This screw turns in the neck of a hand tube cutter and drives the slide that holds the wheel; a clockwise turn of the knob must push the slide away from the knob. Measured from the front face of a thrust washer, 8 x 14 x 1 mm, the slide's 12.8 mm long M8 x 1.25 thread has its rear end 4.7 mm ahead when open and 38.7 mm ahead when closed, the slide's rear face must be stopped 2.5 mm ahead, and the space for the tip ends at 49 mm. Behind the washer a bush of 7.975 to 8.00 mm bore ends at 9 mm, a nylon knob's hub with a 7.4 to 7.5 mm bore runs from 9.4 to 18.4 mm, and an M4 x 12 screw clamps a 5 mm thick spare wheel on the end. Thrust reaches 2,200 N and torque 3 N m; 50,000 a year.

Since the screw stays put and the slide moves off, clockwise closing needs a left-hand thread.

A collar 14 mm across does two jobs: its rear face bears on the washer, and its 2.5 mm thickness puts the front face where the slide must stop. The tip reaches 48.6 mm ahead, so at full closing about 9 mm of full thread is still in the slide.

The journal is ground to 7.95 mm (8 d7), which leaves at least 0.015 mm in the tightest bush. Behind it a straight knurl, 7.9 mm over its crests, passes the bush and cuts into the knob. At 3 N m it shears the nylon at about 4 MPa. The end is tapped M4, 13.5 mm deep.

Turning from 14 mm bar would waste most of the steel, so it is cold-headed from 23MnB4, with thread and knurl rolled, and hardened to class 8.8.

The part in FreeCAD (millimetres):

```python
"""Spindle."""

import FreeCAD as App
import Part
from FreeCAD import Vector

NECK_END = 74.5
M4 = (4, 16, 8, 3.1)
M4_CORE = 3.3
SLIDE_TAIL = 58
WINDOW_X = 11.5
OPEN = 5
THREAD_D = 8
PITCH = 1.25
SPINDLE_TIP, COLLAR_D, COLLAR_T, JOURNAL_D = WINDOW_X + OPEN + 0.4, 14, 2.5, 7.95  # the journal is ground to 8 d7, to run free in the tightest bush
DRIVE_D, DRIVE_L, END_PLAY = 7.5, 9, 0.4  # straight knurl, pitch 0.8; its crests, 7.9 across, pass the bush and cut into the knob
SPINDLE_END = NECK_END + END_PLAY + DRIVE_L
COLLAR_SEAT = SLIDE_TAIL + OPEN + COLLAR_T  # the collar stops the opening
TIP_Z, THREAD_END_Z, END_Z = SPINDLE_TIP - COLLAR_SEAT, -COLLAR_T - 1.5 * PITCH, SPINDLE_END - COLLAR_SEAT
BLANK_D, SPINDLE_TAP_DEPTH, SPINDLE_DRILL_DEPTH = THREAD_D - 0.65 * PITCH, 13.5, 15


def turned(profile):
    """A round body from its (radius, z) corners."""
    points = [Vector(r, 0, z) for r, z in profile]
    face = Part.Face(Part.makePolygon(points + points[:1]))
    return face.revolve(Vector(0, 0, 0), Vector(0, 0, 1), 360)


def spindle_profile(thread_d=THREAD_D, journal_d=JOURNAL_D):
    """(radius, z) from the tip, with z = 0 on the collar's thrust face."""
    return [(0, TIP_Z), (thread_d / 2 - 0.5, TIP_Z), (thread_d / 2, TIP_Z + 0.8), (thread_d / 2, THREAD_END_Z), (BLANK_D / 2, THREAD_END_Z + 0.1),
            (BLANK_D / 2, -COLLAR_T), (COLLAR_D / 2, -COLLAR_T), (COLLAR_D / 2, 0), (journal_d / 2, 0), (journal_d / 2, END_Z - DRIVE_L),
            (DRIVE_D / 2, END_Z - DRIVE_L), (DRIVE_D / 2, END_Z - 0.8), (DRIVE_D / 2 - 0.3, END_Z), (0, END_Z)]


spindle = turned(spindle_profile())
spindle = spindle.cut(Part.makeCylinder(M4[0] / 2, SPINDLE_TAP_DEPTH, Vector(0, 0, END_Z - SPINDLE_TAP_DEPTH)))
spindle = spindle.cut(Part.makeCylinder(M4_CORE / 2, SPINDLE_DRILL_DEPTH, Vector(0, 0, END_Z - SPINDLE_DRILL_DEPTH)))

result = spindle
Part.show(result)
```
